- Front end of a tray runner in a trolley. People push trays in over it, often with the leading edge too low.
- The runner is raw steel tube, 60 wide, 90 high, with a 2 mm wall, sawn square. Its inside corners have a radius of about 1 mm.
- Datum: the tube's sawn end. The trolley's floor lies level with the tube's underside and ends 67.5 mm ahead of it.
- The top must continue the tube's upper face without a step.
- Trays may arrive up to 30 mm low.
- Loads: 200 N knocks inward, and 200 N outward when a tray catches.
- Indoors; must not cut hands or scratch plastic trays.
- 200 a year.

The nose has to guide a low tray up, so its upper front edge is a 36 mm radius, more than the 30 mm by which trays dip. At the full 30 mm the curve is steep, and the tray needs a little lift by hand. The head is 60 x 90 like the tube and 50 mm long, and butts on the sawn end, which takes inward knocks.

A rounded block with a hollow spigot is awkward to machine and too few for a mould, so it is printed in PA12. The plastic is kind to hands and trays.

The spigot is 55 x 85 and 16 mm long. It leaves 0.5 mm all round in the tube, because raw tube varies and has a weld seam inside. Polyurethane adhesive fills that gap. Over 280 x 16 = 4480 mm², a 200 N pull is under 0.05 MPa.

The spigot and the rear half of the head are cored out, to save powder. The front 25 mm stays solid where it is hit.

CAD program (CadQuery, mm):

```python
"""Rail nose. The origin is in the middle of the tube's sawn end; +z runs into the tube, and +y is up."""

import cadquery as cq

STACK_RAIL = (60, 90, 2)
NOSE = 50
NOSE_GAP = 0.5  # all round the nose's spigot in the raw tube, filled with polyurethane adhesive

section = STACK_RAIL
head = NOSE
edge = 36
gap = NOSE_GAP

u, v, wall = section
spigot_u = u - 2 * (wall + gap)
spigot_v = v - 2 * (wall + gap)

profile = (
    cq.Workplane("YZ")
    .moveTo(-v, -head)
    .lineTo(v / 2 - edge + 0.5, -head)
    .tangentArcPoint((v / 2 + 0.5, edge - head), relative=False)
    .lineTo(v / 2 + 0.5, 10)
    .lineTo(-v, 10)
    .close()
    .extrude(u, both=True)
)

spigot = (
    cq.Workplane("XY")
    .rect(spigot_u, spigot_v)
    .extrude(4 + edge / 3)
    .edges("|Z")
    .fillet(wall / 2)
)

hollow = (
    cq.Workplane("XY", origin=(0, 0, -head / 2))
    .rect(spigot_u - 5, spigot_v - 5)
    .extrude(30 + head / 2)
    .edges("|Z")
    .fillet(1)
)

plug = (
    cq.Workplane("XY")
    .rect(u, v)
    .extrude(-head)
    .edges("|Z")
    .fillet(1.5 * wall)
    .intersect(profile)
    .union(spigot)
    .cut(hollow)
)

result = plug
```
